The front half of a robot's boom is open underneath and needs closing for good, so that the boom resists twisting. A load hanging from the arm twists it by up to 1.1 kNm when the robot starts to turn.

Datum: shoulder axis, mid-plane; x along the boom, y up.

- The boom's side plates have inner faces 202 mm apart. Their lower edges run from (890, -101) to (1222, -119).
- A 3 mm plate, welded in, closes the boom's top about 170 mm above these edges.
- Behind, a removable cover ends at x = 885 and must still come off.
- Inside, the pipe on the elbow cylinder swings down to y = -100 at x = 1185.
- When the arm folds, the forearm's lower edge comes up to a line from (1292, -29) to (1085, -325). Nothing may touch it.

The cylinder goes in from the boom's front end, so no access is needed here. Outdoor use. Make 12 a year.

A flat plate welded along both sides turns the open channel into a closed box, and a closed box resists twist far better. It is 3 mm S355, cut by laser, 202 mm wide and 317 mm long. The shear from twisting is 1.1 kNm / (2 × 202 × 170 × 3 mm) = 5 MPa, so the thickness is ample.

It starts at x = 890, 5 mm ahead of the removable cover. It ends at x = 1207, which leaves about 18 mm to the folded forearm. If it ran on to the end of the straight edge at 1222, that gap would shrink to about 6 mm.

The outer face lies flush with the side plates' lower edges. With the metal on the inside, the cylinder's pipe still has about 14 mm.

The part in CadQuery (millimetres):

```python
"""Boom chin."""

import math
import cadquery as cq

BOOM_HALF = 105
CHEEK_T = 4
BOOM_T = 3
BOOM_IN = BOOM_HALF - CHEEK_T
BOOM_BELLY = [(225, -134), (890, -101), (1222, -119)]
CHIN_END = 1207  # the folded forearm clears it

(x0, y0), (x1, y1) = BOOM_BELLY[1:]
slope = math.atan2(y1 - y0, x1 - x0)
length = (CHIN_END - x0) / math.cos(slope)

# x runs along the belly, y through the sheet
belly = cq.Plane(origin=(x0, y0, -BOOM_IN), xDir=(x1 - x0, y1 - y0, 0), normal=(0, 0, 1))

result = cq.Workplane(belly).rect(length, BOOM_T, centered=False).extrude(2 * BOOM_IN)
```
